The thumb of a prosthetic hand is swung by hand between two positions. This part holds its bracket and the catch for those positions. Datum: the swing axis at the bracket's middle; u runs along the axis towards the fingers, v towards the palm's middle, w to the back of the hand.

- Bracket: 13 mm long on a 4 mm shaft, 5.3 mm barrel radius, swing 68°. At either end its flat lands strike a plane at v = 5.4.
- Catch: a 4 x 10 mm roller, parallel to the axis, its centre at v = 5.5 and retreating 1.8 mm; behind it an 8.15 mm plunger, 8 mm long, an 8 mm spring 24.5 mm long and an M8 x 6 adjusting screw.
- Hand frame: underside at w = 6.5, with M2.5 threads at u -11.1, v 8.1 and u 14.3, v 5.3.
- The wrist's face lies about 13 mm towards the wrist, 5° askew, so that the room grows with v.
- Loads: up to 157 N from the spring, and 115 N at rest, when the roller bears on a flank of the bracket that pushes back 49° off the plunger's axis, up or down; 100 N sideways on the thumb, 94 mm out.
- 150 a year.

The sideways push is the hard case: 9.4 N·m on lands only about 4 mm off the axis is some 2.3 kN. I estimate up to 190 MPa on the stop face, to be tested, so I mill the part from 7075.

Two 4 mm lugs hold the shaft, with 0.1 mm beside the bracket. The face between them is the stop. Small reliefs in its corners let the bracket's square edges seat.

From that face an 8.2 mm bore runs back through a boss 10 mm wide. Plunger and spring lie wholly in it, so the spring cannot buckle. The far end is threaded M8, and the catch is set from there. The boss leaves 0.9 mm of wall at its thinnest. The spring pushes only along it, but the bracket's flank also presses the plunger sideways, with 115 N x tan 49° = 132 N, on the wall under the bore. Reckoned as a clamped strip 7 mm across and 4.2 mm deep, that wall bends at some 200 MPa. The stop's 190 MPa presses the same lip at right angles to that pull, so by von Mises the two come to √(200² + 190² + 200 x 190), about 340 MPa, and 7075-T6 yields near 500. So it is enough, but the stop face is to be tested with the catch fitted. A cross slot at the mouth keeps the roller parallel to the shaft.

Both frame screws clamp 4 mm of metal, one of them from a 6 mm pocket. The wrist-side edge follows the wrist's face.

CAD program (CadQuery, mm):

```python
"""Thumb mount. x runs along the brief's u, y against its v, z along its w; the brief's datum lies at (15.5, 24.5, -15.5)."""

import cadquery as cq

HUB_FACE = 4
RAIL_Y = 19.5
RAIL_W = 4.4
CHASSIS_Z = (-9, 9.5)
PRESS = 0.02
SWING_AT = (24.5, -15.5)
SWING_SHAFT = 4
MOUNT_AT, MOUNT_YAW = (3.5, -2.2), 5  # the mount is turned on the chassis, so that the opposed thumb closes between index and middle finger
BRACKET_X = (9, 22)
BARREL_R = 5.3
LUG_W = 4
MOUNT_SCREWS, MOUNT_T, MOUNT_Y = ((6.5, 14.5), (31.5, RAIL_Y)), 4, -19.5
LUG_RELIEF = (1.6, 1.1)  # corner reliefs, set off diagonally to leave the stop face wide: radius, offset
ROLLER = (4, 10)
DETENT_BORE = 8.2
DETENT_HALF = 5
DETENT_SCREW = (8, 6)
DETENT_SPARE = 0.5  # the screw's tip stands so far into the spring's bore, and can be backed off as far
MOUNT = cq.Location((*MOUNT_AT, 0), (0, 0, 1), MOUNT_YAW)


def on_mount(x, y):
    """A point of the chassis in the mount's own frame."""
    return (MOUNT.inverse * cq.Location((x, y, 0))).toTuple()[0][:2]


MOUNT_SEATS = [on_mount(*at) for at in MOUNT_SCREWS]
MOUNT_FACE, MOUNT_Z, DETENT_X = SWING_AT[0] - BARREL_R - 0.1, SWING_AT[1] - DETENT_HALF, sum(BRACKET_X) / 2
DETENT_SEAT = MOUNT_Y + DETENT_SCREW[1]

RAIL_IN = RAIL_Y - RAIL_W / 2
LUGS = ((BRACKET_X[0] - 0.1 - LUG_W, BRACKET_X[0] - 0.1), (BRACKET_X[1] + 0.1, BRACKET_X[1] + 0.1 + LUG_W))
LUG_Y, DETENT_BOSS, MOUNT_POCKET = (SWING_AT[0] - LUG_W, SWING_AT[0] + LUG_W), (DETENT_X - DETENT_HALF, DETENT_X + DETENT_HALF), 6
ROLLER_SLOT = (ROLLER[1] + 2.8, ROLLER[0] + 0.2, 4.2)  # length, width, depth: it keeps the roller parallel to the swing axis


def mount_blank():
    (a, b), (c, d), (e, f), (x, y) = *LUGS, DETENT_BOSS, MOUNT_SEATS[1]
    low, high = (on_mount(HUB_FACE + 0.2, side) for side in (7, RAIL_IN - 2))  # along the hub's face
    # corners (x, y) or (x, y, radius)
    corners = [(*low, 2), (e, low[1], 2), (e, MOUNT_Y, 1), (f, MOUNT_Y, 1), (f, 12, 2), (x + 3.2, y - 3, 2), (x + 3.2, y + 3, 2), (d, y + 3, 1.6), (d, LUG_Y[1]),
               (c, LUG_Y[1]), (c, MOUNT_FACE), (b, MOUNT_FACE), (b, LUG_Y[1]), (a, LUG_Y[1]), (a, high[1] + 5, 2), high]
    height = CHASSIS_Z[0] - MOUNT_Z
    blank = cq.Workplane("XY", origin=(0, 0, MOUNT_Z)).polyline([p[:2] for p in corners]).close().extrude(height)
    for px, py, r in (p for p in corners if len(p) > 2):
        blank = blank.edges(cq.selectors.NearestToPointSelector((px, py, MOUNT_Z + height / 2))).fillet(r)
    r, off = LUG_RELIEF
    reliefs = (
        cq.Workplane("XY", origin=(0, 0, MOUNT_Z))
        .pushPoints([(b + off, MOUNT_FACE + off), (c - off, MOUNT_FACE + off)])
        .circle(r)
        .extrude(height)
    )
    return blank.cut(reliefs)


seat = CHASSIS_Z[0] - MOUNT_T
mount = mount_blank()
mount = mount.cut(
    cq.Workplane("XY", origin=(LUGS[1][1], -70, MOUNT_Z)).box(50 - LUGS[1][1], 140, seat - MOUNT_Z, centered=False)
)
mount = mount.cut(cq.Workplane("XY", origin=(*MOUNT_SEATS[0], seat)).circle(MOUNT_POCKET / 2).extrude(-10))

roller_outline = cq.Sketch().rect(*ROLLER_SLOT[:2]).vertices().fillet(ROLLER[0] / 2)
mount = mount.cut(
    cq.Workplane("XZ", origin=(DETENT_X, MOUNT_FACE, SWING_AT[1])).placeSketch(roller_outline).extrude(ROLLER_SLOT[2])
)

mount_holes = cq.Workplane("XY", origin=(0, 0, seat)).pushPoints(MOUNT_SEATS).circle(2.7 / 2).extrude(MOUNT_T)
shaft_hole = (
    cq.Workplane("YZ", origin=(LUGS[0][0], *SWING_AT))
    .circle((SWING_SHAFT - PRESS) / 2)
    .extrude(LUGS[1][1] - LUGS[0][0])
)
detent_hole = (
    cq.Workplane("XZ", origin=(DETENT_X, MOUNT_FACE, SWING_AT[1]))
    .circle(DETENT_BORE / 2)
    .extrude(MOUNT_FACE - DETENT_SEAT + DETENT_SPARE)
)
adjuster_hole = (
    cq.Workplane("ZX", origin=(DETENT_X, MOUNT_Y, SWING_AT[1]))
    .circle(DETENT_SCREW[0] / 2)
    .extrude(DETENT_SEAT + 2 - MOUNT_Y)
)
mount = mount.cut(mount_holes).cut(shaft_hole).cut(detent_hole).cut(adjuster_hole)

result = mount
```
